- Foot of the spring stay that holds up a parts washer's lid. It sits inside the tank on the rear wall, which is 1.2 mm steel.
- Datum: the stay's foot pin, level and parallel to the wall, 24 mm from it.
- The wall is flat from 7 mm above the pin to 84 mm below it.
- On the pin turns a flat bar, 5 mm thick and 16 mm wide, ending 8 mm beyond the pin's centre. It swings from 32° forward of upright to 9° below level.
- With the lid shut, a 21 mm wide channel on that bar comes to within 22 mm of the pin.
- The 5 mm clevis pin has its split-pin hole 17.1 mm from the head, and a 1 mm washer.
- Load: 165 N with the lid open, mostly downward; 238 N with it shut, straight at the wall.
- Number needed: 20,000 a year.

With the lid open, the stay pushes down 24 mm away from a thin wall and tries to peel the bracket off at the top. About 151 N x 24 mm = 3.6 N m has to go into the sheet, so I spread it over height.

The bracket is folded from one piece of 1.5 mm DC01 in a progressive die. Two cheeks hold the pin, and each has two ears, 24 x 28 mm, spot-welded to the wall. The pairs of ears are 45 mm apart, centre to centre, which keeps the pull on the upper pair to 80 N at most. The top ends 7 mm above the pin, where the flat wall ends.

The cheeks are 15 mm wide overall, so pin and washer fit with the split pin just behind. They end 8 mm in front of the pin, clear of the channel.

A bridge joins the cheeks at the front. It starts about 39 mm below the pin, well under the bar at its lowest.

The model, in OpenSCAD:

```openscad
// Stay bracket. The origin lies on the wall, level with the pin and midway between the cheeks; y is up, z out from the wall.

$fn = 96;

PIN_HOLE = 5.5;
STAY_T = 1.5;
CLEVIS_W = 15;
CLEVIS_PIN = 24;
CLEVIS_TOP = 7;
CLEVIS_NOSE = 8;
CLEVIS_SLANT = 15;
CLEVIS_CORNER = 6;
EAR_L = 24;
EAR_H = 28;
EAR_CORNER = 8;
EAR_TOPS = [CLEVIS_TOP, -38];  // upper edges of the upper and the lower ears, from the pin's height
BRIDGE_FROM = 40;
BRIDGE_TO = 75;

eps = 0.01;
t = STAY_T;

// the cheek's front, as (out from the wall, up), and the way down its slant
nose = [CLEVIS_PIN + CLEVIS_NOSE, 0];
down = [-sin(CLEVIS_SLANT), -cos(CLEVIS_SLANT)];

function arc(r, centre, from, to) =
    let (n = $fn / 4)
    [for (i = [0:n]) centre + r * [cos(from + (to - from) * i / n), sin(from + (to - from) * i / n)]];

// The section of bent sheet, its outer corner at the origin; the inside radius is t.
module bent(leg_x, leg_y) {
    polygon(concat(
        [[leg_x, 0]],
        arc(2 * t, [2 * t, 2 * t], 270, 180),
        [[0, leg_y], [t, leg_y]],
        arc(t, [2 * t, 2 * t], 180, 270),
        [[leg_x, t]]
    ));
}

// The flat of one cheek between its bends, as (out from the wall, up).
module clevis_cheek() {
    back = 2 * t;
    foot = nose + down * BRIDGE_TO;
    corner_y = CLEVIS_TOP - CLEVIS_CORNER;
    corner_x = nose.x + corner_y * tan(CLEVIS_SLANT) - CLEVIS_CORNER / cos(CLEVIS_SLANT);

    difference() {
        hull() {
            polygon([
                [back, CLEVIS_TOP],
                foot,
                [back, foot.y + (foot.x - back) * tan(CLEVIS_SLANT)]
            ]);
            translate([corner_x, corner_y]) circle(CLEVIS_CORNER);
        }
        translate([CLEVIS_PIN, 0]) circle(d = PIN_HOLE);
    }
}

// An ear on the wall, z = 0, with its upper edge at y = 0.
module ear() {
    inside = CLEVIS_W / 2 - t;
    intersection() {
        translate([inside, eps, 0])
            rotate([90, 0, 0])
                linear_extrude(EAR_H + 2 * eps)
                    bent(CLEVIS_W / 2 + EAR_L - inside, 3 * t);
        translate([0, -EAR_H, -eps])
            linear_extrude(3 * t + 2 * eps)
                hull() {
                    square([1, EAR_H]);
                    for (y = [EAR_CORNER, EAR_H - EAR_CORNER])
                        translate([CLEVIS_W / 2 + EAR_L - EAR_CORNER, y]) circle(EAR_CORNER);
                }
    }
}

// Half of the bridge, just past the middle.
module half_bridge() {
    start = nose + down * BRIDGE_FROM;
    translate([0, start.y, start.x])
        rotate([90 + CLEVIS_SLANT, 0, 0])
            linear_extrude(BRIDGE_TO - BRIDGE_FROM)
                translate([CLEVIS_W / 2, 2 * t])
                    rotate(180)
                        bent(CLEVIS_W / 2 + eps, 3 * t);
}

module half_bracket() {
    translate([CLEVIS_W / 2, 0, 0])
        rotate([0, -90, 0])
            linear_extrude(t) clevis_cheek();
    for (top = EAR_TOPS)
        translate([0, top, 0]) ear();
    half_bridge();
}

union() {
    half_bracket();
    mirror([1, 0, 0]) half_bracket();
}
```
